- Upright wall inside a welded steel cabinet. It keeps the electrical bay apart from the bay with air regulator and motor.
- Opening: 470 mm deep and 400 mm high, between 40 mm square tubes on all four sides. The wall is fixed in for good before painting.
- Two leads pass through, 7 and 4 mm thick, side by side. They cross 120 mm behind the opening's centre and 40 mm above it, and must not chafe.
- An adhesive cable clip sits on one face, so that face has to be flat there.
- No load beyond its own weight and the leads.
- Yearly need: 150.

Nothing loads this wall, so a flat 1.2 mm sheet of DC01 is enough. It weighs under 2 kg, and the tubes round it keep it straight once it is stitch welded.

I cut it 0.15 mm short on each side, 469.7 × 399.7 mm. A welded frame can be a millimetre out, so the sheet won't always drop into the opening. Where it binds, its edge is dressed as it is tacked; elsewhere it still lies close enough to weld.

The leads need 11 mm side by side. A 25 mm hole takes a common rubber grommet with a 20 mm bore, which covers the cut edge and leaves room to thread them. The hole sits where the leads cross, 120 mm back and 40 mm up from the centre.

Outline and hole come off the laser in one cut. There are no folds, because a flange would only get in the way of the frame's tubes and the clip.

CAD program (FreeCAD, mm):

```python
"""Divider, drawn lying flat. The origin is the opening's centre, x points to the cabinet's back and y up; z = 0 is the face toward the motor's bay."""

import FreeCAD as App
import Part
from FreeCAD import Vector

DEPTH = 550
TABLE_Z = 640
TOP_T = 6
TUBE = 40
SILL_Z = 174
FRAME_TOP = TABLE_Z - TOP_T
HEADER_Z = FRAME_TOP - TUBE / 2
SIDE_L = DEPTH - 2 * TUBE
BAY_H = HEADER_Z - SILL_Z - TUBE
WELD_GAP = 0.15  # the sheet is dressed to fit as it is tacked
SHEET = 1.2
GROMMET_AT, GROMMET_HOLE = (120, 40), 25


def panel(w, h):
    """A flat sheet that is stitch welded into an opening of the frame."""
    length, width = w - 2 * WELD_GAP, h - 2 * WELD_GAP
    return Part.makeBox(length, width, SHEET, Vector(-length / 2, -width / 2, -SHEET))


divider = panel(SIDE_L, BAY_H)
hole = Part.makeCylinder(GROMMET_HOLE / 2, 3 * SHEET, Vector(*GROMMET_AT, -2 * SHEET))
divider = divider.cut(hole)

result = divider
Part.show(result)
```
